Someone in a hurry must be able to stop a robot mower by hitting this part anywhere, with a hand or a fist. It floats over a flat panel; measure from the panel's top and the middle of the part. Two rubber keys at ±8 mm across, 9 x 7 mm, stand 2 mm high; each works a switch after about 0.8 mm, and either switch is enough. The panel offers four guide holes of 6.4 mm at ±44 across and ±9 front to back, in roofs from 1.9 to 3.4 mm high, under which 9 mm washers can stop. Two springs, 7 mm outside, 5.8 inside and 10.5 high as fitted, stand at ±30. Tapping screws of 2.9 x 6.5 mm hold the washers. There is room for 135 mm across, 25 ahead and 22 behind. It sits in sun and rain, blows must not crush the switches, and 50,000 are needed each year.

A bar 116 x 37 mm covers most of the room, so it is easy to hit. Red ASA holds its colour outdoors. It is a hollow moulding with walls of about 2 mm, 12.5 mm above the panel at its top.

Four 5.8 mm posts hang in the guide holes and take the screws for the washers. A rib along the middle rests on both keys, and cross ribs 4 mm apart spread the push, so that it doesn't just dent the rubber.

Two short ribs at ±19 mm land on the panel after 1.5 mm and take the blow instead of the switches. Pressed at one end, the bar tips about the far washers, 48.5 mm from the middle. The near key then moves 1.5 × 56.5 / 68 = 1.2 mm and the far one 0.9. Both pass 0.8, the far one barely.

CAD program (CadQuery, mm):

```python
"""Stop bar. It floats on two springs under four washers. Pressed at an edge it tips about the far washers, and still moves both keys at least 0.9 mm; they switch after 0.8.
The panel's top is at z = 252.5 and the middle of the bar at x = 0, y = 13.5; ahead is -Y."""

import math
import cadquery as cq

SIDES = (1, -1)
PANEL_Z = 252.5
BAR_W, BAR_Y, BAR_Z = 116, (-5, 32), (255.5, 265)
BAR_MIDDLE = sum(BAR_Y) / 2
BAR_GUIDES = (44, 9)
BAR_GUIDE_Z = 254.4
BAR_TRAVEL = 1.5
BAR_STOP_X = 19
STOP_KEY = (8, BAR_MIDDLE)
KEY_TOP = PANEL_Z + 2
BAR_SPRING_AT = (30, BAR_MIDDLE)
BAR_RIB_PITCH = 4
SMALL_PILOT = 2.3


def level(z):
    """A workplane at height z, centred on the bar."""
    return cq.Workplane("XY", origin=(0, BAR_MIDDLE, z))


def plan(inset=0):
    """The bar's outline with round corners, drawn in all round."""
    return (
        cq.Sketch()
        .rect(BAR_W - 2 * inset, BAR_Y[1] - BAR_Y[0] - 2 * inset)
        .vertices()
        .fillet(4 - inset)
        .reset()
    )


def rib(x, y, w, h, tip, root):
    """An upright rib, w by h at its tip."""
    grow = 2 * (root - tip) * math.tan(math.radians(0.6))
    return (
        cq.Workplane("XY", origin=(x, y, tip))
        .rect(w, h)
        .workplane(offset=root - tip)
        .rect(w + grow, h + grow)
        .loft(ruled=True)
    )


low, top = BAR_Z
guides = (2 * BAR_GUIDES[0], 2 * BAR_GUIDES[1], 2, 2)
springs = [(side * BAR_SPRING_AT[0], 0) for side in SIDES]

part = (
    level(low).placeSketch(plan()).extrude(1.2)
    .union(level(low + 1.2).placeSketch(plan()).extrude(top - low - 1.2, taper=9))
    .faces(">Z").edges().chamfer(1.2)
    .cut(level(low).placeSketch(plan(2)).extrude(top - 2 - low, taper=4))
    .union(level(BAR_GUIDE_Z).rarray(*guides).circle(5.8 / 2).extrude(top - 1 - BAR_GUIDE_Z, taper=-0.7))
    .union(level(top - 4).pushPoints(springs).circle(4.8 / 2).extrude(3))
    .union(rib(0, BAR_MIDDLE, 2 * BAR_STOP_X, 1.4, KEY_TOP, top - 1))  # presses the keys
)
for side in SIDES:
    for way in SIDES:  # spread the push over each key
        x = side * STOP_KEY[0] + way * BAR_RIB_PITCH / 2
        part = part.union(rib(x, STOP_KEY[1], 1.4, 6, KEY_TOP, top - 1))
    # spare the switches a blow
    part = part.union(rib(side * BAR_STOP_X, BAR_MIDDLE, 1.4, 5, PANEL_Z + BAR_TRAVEL, top - 1))

result = (
    part
    .cut(level(top - 4).pushPoints(springs).circle(2.8 / 2).extrude(2))
    .cut(level(BAR_GUIDE_Z).rarray(*guides).circle((SMALL_PILOT + 0.05) / 2).extrude(top - 2 - BAR_GUIDE_Z, taper=0.7))
)
```
